- Job: joins guide block, ball nut and the buyer's tool plate in an enclosed linear slide.
- Datum: z from the module's underside, y from the centre plane.
- Guide block: 27 mm wide, 45.4 mm long, top at z 27, four M3 threads on a 20 mm square.
- Nut: axis at z 42, body 22 × 27 mm, four M4 screws on a 32 mm circle at 45°. Its axis can lie 0.1 mm off the guide's. Screw: 12 mm.
- Fixed cover: 57 mm wide, inner top at z 60.5, skirts down to z 44, screw heads up to z 64.5.
- Fixed soles below, top at z 25.
- Tool plate: flat, M4 screws, above the cover.
- Loads: 10 kg up to 30 mm off centre; 200 N thrust at the tool; 1,700 N on the end face, on a ring 17 to 23 mm round the screw.
- Width 85 mm at most; 1,500 a year.

The tool sits above a closed cover and the drive below it, so the part reaches round. A 36 mm body stands inside, 12 mm thick arms pass under the skirts, and two 8 mm wings rise to z 65. Wings, arms and the body's top run 1 mm from the cover, and the width comes to 75 mm.

It is milled from 6061-T6 billet. Both wing tops come from one pass, so a flat plate sits without rocking. Each has three M4 holes, 9 mm deep, with 2 mm of wall beside the thread.

A groove 27.06 mm wide squares the part on the guide block. The M3 heads lie deep in the body on a 3 mm floor. The nut's seat is 22.5 mm, so the nut can settle on the screw's own line before its flange is tightened. Toward the other end the bore narrows to 16 mm, which leaves a full face for the stop ring.

The part in build123d (millimetres):

```python
"""Carriage. About its middle in x, at its true height."""

import math
from build123d import *

AXIS_Z = 42
EDGE = 0.5  # broken edges and lead-ins
CORNER_R = 1
SLIP = 0.06  # play of the groove on the guide block
TAP_DRILL = {2.5: 2.05, 3: 2.5, 4: 3.3}
CLEAR = {2.5: 2.9, 3: 3.4, 4: 4.5}
CBORE = {2.5: 5, 3: 6, 4: 8}
SEAT_Z = 14
COVER_H = 18
COVER_TOP = 62
COVER_T = 1.5
COVER_UNDER = COVER_TOP - COVER_T
RUN_GAP = 1  # from the cover to the arms and to the body's top
CARRIAGE_L, CARRIAGE_W = 62, 75
WING_T, WING_FOOT, WING_TOP = 8, 31, 65
LOAD_PITCH, LOAD_ROWS = 26.5, CARRIAGE_W - WING_T
LOAD_THREAD, LOAD_DRILL = 9, 11.5
ARM_TOP = COVER_TOP - COVER_H - RUN_GAP
BODY_W, BODY_TOP = 36, COVER_UNDER - RUN_GAP
PAD_W, PAD_Z, PAD_BEVEL = 38, 26, 4
PAD_FLOOR = 3  # under the heads of the guide screws
PASSAGE_D = 16  # round the screw
FLANGE_THREAD, FLANGE_DRILL = 10, 12.5
GUIDE_W = 27
GUIDE_H = 13
GUIDE_SQUARE = 20
GUIDE_SHIFT = 1  # toward the nut's flange: in an overrun the block's wipers stay clear of both soles
GUIDE_TOP = SEAT_Z + GUIDE_H
NUT_L = 35
FLANGE_T = 8
FLANGE_PCD, FLANGE_ANGLE = 32, 45  # six holes, as DIN 69051 form B
NUT_SEAT_D = 22.5  # clear of the nut, which centres itself on the screw before its flange is tightened
NUT_SEAT_L = NUT_L - FLANGE_T + 1


def square(side, u=0, v=0):
    """The four corners of a hole square about (u, v)."""
    return [(u + a * side / 2, v + b * side / 2) for a, b in ((-1, -1), (1, -1), (1, 1), (-1, 1))]


FLANGE_HOLES = [(s * FLANGE_PCD / 2 * math.cos(math.radians(a)), FLANGE_PCD / 2 * math.sin(math.radians(a)))
                for a in (FLANGE_ANGLE, -FLANGE_ANGLE, 0) for s in (-1, 1)]
FLANGE_SCREWS = FLANGE_HOLES[:4]  # the four corner holes
GUIDE_SCREWS = square(GUIDE_SQUARE, GUIDE_SHIFT)
LOAD_HOLES = [(s * k * LOAD_PITCH, s * LOAD_ROWS / 2) for s in (-1, 1) for k in (-1, 0, 1)]
DOWN = (Align.CENTER, Align.CENTER, Align.MAX)
ON_FOOT = (Align.CENTER, Align.MIN)


def across(x, way=1):
    """The plane across the travel at x, facing +x or -x; its second axis is z."""
    return Plane((x, 0, 0), x_dir=(0, way, 0), z_dir=(way, 0, 0))


def level(z, way=1):
    """The level plane at z, facing up or down; its first axis is x."""
    return Plane((0, 0, z), x_dir=(1, 0, 0), z_dir=(0, 0, way))


def bore(d, depth, lead_in=0.0):
    """A cutter for a hole that goes down from z = 0, with a 45 degree lead-in."""
    with BuildPart(mode=Mode.PRIVATE) as tool:
        Cylinder(d / 2, depth, align=DOWN)
        if lead_in:
            Cone(d / 2, d / 2 + lead_in, lead_in, align=DOWN)
    return tool.part


def tapped(m, thread, drill):
    """A cutter for a blind tapped hole that goes down from z = 0."""
    with BuildPart(mode=Mode.PRIVATE) as tool:
        Cylinder(m / 2, thread, align=DOWN)
        Cylinder(TAP_DRILL[m] / 2, drill, align=DOWN)
    return tool.part


with BuildPart() as carriage:
    with BuildSketch(level(WING_FOOT)):
        RectangleRounded(CARRIAGE_L, CARRIAGE_W, CORNER_R)
    extrude(amount=WING_TOP - WING_FOOT)
    with BuildSketch(across(0)):  # way for the cover and its skirts
        with Locations((0, ARM_TOP)):
            Rectangle(CARRIAGE_W - 2 * WING_T, WING_TOP, align=ON_FOOT)
        Rectangle(BODY_W, BODY_TOP, align=ON_FOOT, mode=Mode.SUBTRACT)
    extrude(amount=CARRIAGE_L, both=True, mode=Mode.SUBTRACT)
    levels = carriage.edges().group_by(Axis.Z)
    chamfer(levels[-1], EDGE)
    with BuildSketch(across(0)) as pad:  # pad with a groove for the MGN12H block
        with Locations((0, PAD_Z)):
            Rectangle(PAD_W, WING_FOOT - PAD_Z, align=ON_FOOT)
        chamfer(pad.vertices().group_by(Axis.Y)[0], PAD_BEVEL)
        Rectangle(GUIDE_W + SLIP, GUIDE_TOP, align=ON_FOOT, mode=Mode.SUBTRACT)
    extrude(amount=CARRIAGE_L / 2, both=True)
    with Locations(level(WING_TOP)):
        with Locations(*LOAD_HOLES):
            add(tapped(4, LOAD_THREAD, LOAD_DRILL), mode=Mode.SUBTRACT)
            add(bore(4, LOAD_THREAD, EDGE), mode=Mode.SUBTRACT)
    with Locations(level(BODY_TOP)):
        with Locations(*GUIDE_SCREWS):
            CounterBoreHole(CLEAR[3] / 2, CBORE[3] / 2, BODY_TOP - GUIDE_TOP - PAD_FLOOR, BODY_TOP)
    with Locations(across(CARRIAGE_L / 2)):
        with Locations((0, AXIS_Z)):  # clearance seat and bolt circle of the SFU1204 nut
            add(bore(PASSAGE_D, CARRIAGE_L), mode=Mode.SUBTRACT)
            add(bore(NUT_SEAT_D, NUT_SEAT_L, EDGE), mode=Mode.SUBTRACT)
            with Locations(*FLANGE_SCREWS):
                add(tapped(4, FLANGE_THREAD, FLANGE_DRILL), mode=Mode.SUBTRACT)

result = carriage.part
```
